150 a year are needed of the adapter that fixes a gear motor to the back of a 10 mm frame plate, in line with a bearing.

From the common axis:
- Motor: 42 mm diameter, 153 mm long, 820 g, lying horizontally; 24 mm boss; four M4 threads on a 35 mm circle, at 0, 90, 180 and 270 degrees.
- Frame plate: a 30 mm bearing bore; M4 threads on a 42 mm square; two 4 mm dowels at (−21, −10) and (21, 10), seen from the plate's front, standing out 7 mm at its back.
- The adapter must also stop the bearing's outer ring, 26 to 30 mm across, at the plate's face.
- Peak torque 6.4 N m, both ways.
- The motor must come off together with the adapter, from behind.

The part is an 8 mm plate, 52 mm square, which takes the dowels' 7 mm. Its corners carry the screws to the frame. They lie 29.7 mm from the axis, so their heads clear the 21 mm radius of the motor by 5 mm and a key reaches them with the motor in place.

The motor's own screws enter from the frame side and are countersunk, because that face lies flat on the frame. The 24 mm bore centres the motor and leaves metal behind the bearing's outer ring, between the countersinks.

The dowels are 46.5 mm apart and take the peak torque with 6.4 / 0.0465 = 138 N each. One fits a round hole, the other a slot with 0.5 mm of play each way toward the first, so their spacing need not be exact.

The outline is laser-cut from 6061-T6; bore and holes are milled for position.

The part in build123d (millimetres):

```python
"""Motor flange."""

from collections import namedtuple
from math import cos, radians, sin
from build123d import *

CLEAR = {2.5: 2.9, 3: 3.4, 4: 4.5, 5: 5.5, 6: 6.6}  # ISO 273 medium
CAP_HEAD = {2.5: 4.5, 3: 5.5, 4: 7, 5: 8.5, 6: 10}  # ISO 4762
SUNK_HEAD = {3: 6.72, 4: 8.96, 5: 11.2}  # ISO 10642
PLATE = 8
SMALL_DOWEL = 4
DOWEL_SLACK = 0.5
LEAD_IN_SIZE = 0.5
FLANGE, FLANGE_HOLES, FLANGE_DOWELS = 52, 42, [(-21, -10), (21, 10)]
Motor = namedtuple("Motor", "d length boss pcd screw shaft")
WHEEL_MOTOR = Motor(42, 153, 24, 35, 4, 10)


def polar(r, angle, x=0, y=0):
    return x + r * cos(radians(angle)), y + r * sin(radians(angle))


def grid(dx, dy, x=0, y=0):
    return [(x + i * dx / 2, y + j * dy / 2) for i in (-1, 1) for j in (-1, 1)]


def circle(pcd, angles=(45, 135, 225, 315), x=0, y=0):
    return [polar(pcd / 2, angle, x, y) for angle in angles]


def on(z, points):
    return [Pos(x, y, z) for x, y in points]


def under(z, points):
    return [Pos(x, y, z) * Rot(180, 0, 0) for x, y in points]


UP = (0, 0, 1)
BELOW = (Align.CENTER, Align.CENTER, Align.MAX)


def outline(corners, radius=0):
    """A polygon with round corners; a corner may bring its own radius."""
    with BuildSketch() as sketch:
        Polygon(*[corner[:2] for corner in corners], align=None)
        for x, y, *own in corners:
            if r := own[0] if own else radius:
                fillet(sketch.vertices().sort_by_distance((x, y, 0))[0], r)
    return sketch.sketch


def box(x0, y0, x1, y1):
    return [(x0, y0), (x1, y0), (x1, y1), (x0, y1)]


def slab(corners, thickness, radius=0, z=0, mode=Mode.ADD):
    extrude(Pos(0, 0, z) * outline(corners, radius), thickness, dir=UP, mode=mode)


def drill(seats, d, depth):
    with Locations(*seats):
        Cylinder(d / 2, depth, align=BELOW, mode=Mode.SUBTRACT)


def lead_in(seats, d, size=LEAD_IN_SIZE):
    with Locations(*seats):
        Cone(d / 2, d / 2 + size, size, align=BELOW, mode=Mode.SUBTRACT)


def seat(seats, d, depth):
    """A reamed or bored hole with its lead-in."""
    drill(seats, d, depth)
    lead_in(seats, d)


def dowel_seats(seats, d, depth):
    """For two dowels: a slot that points at the second and clocks the plate, and a reamed hole that locates it."""
    slot, hole = seats
    seat([hole], d, depth)
    for wider, deep, taper in ((0, depth, 0), (2 * LEAD_IN_SIZE, LEAD_IN_SIZE, 45)):
        with BuildSketch(Plane(slot.position, x_dir=hole.position - slot.position, z_dir=Plane(slot).z_dir)) as mouth:
            SlotCenterToCenter(2 * DOWEL_SLACK, d + wider)
        extrude(mouth.sketch, -deep, taper=taper, mode=Mode.SUBTRACT)


def cleared(seats, size, depth, counterbore=0):
    drill(seats, CLEAR[size], depth)
    if counterbore:
        drill(seats, CAP_HEAD[size] + 0.5, counterbore)


def countersunk(seats, size, depth):
    drill(seats, CLEAR[size], depth)
    lead_in(seats, CLEAR[size], (SUNK_HEAD[size] - CLEAR[size]) / 2)


with BuildPart() as flange:
    slab(box(-FLANGE / 2, -FLANGE / 2, FLANGE / 2, FLANGE / 2), PLATE, 5)
    seat(under(0, [(0, 0)]), WHEEL_MOTOR.boss, PLATE)
    countersunk(on(PLATE, circle(WHEEL_MOTOR.pcd, (0, 90, 180, 270))), 4, PLATE)
    cleared(on(PLATE, grid(FLANGE_HOLES, FLANGE_HOLES)), 4, PLATE)
    dowel_seats(on(PLATE, FLANGE_DOWELS), SMALL_DOWEL, PLATE)

result = flange.part
```
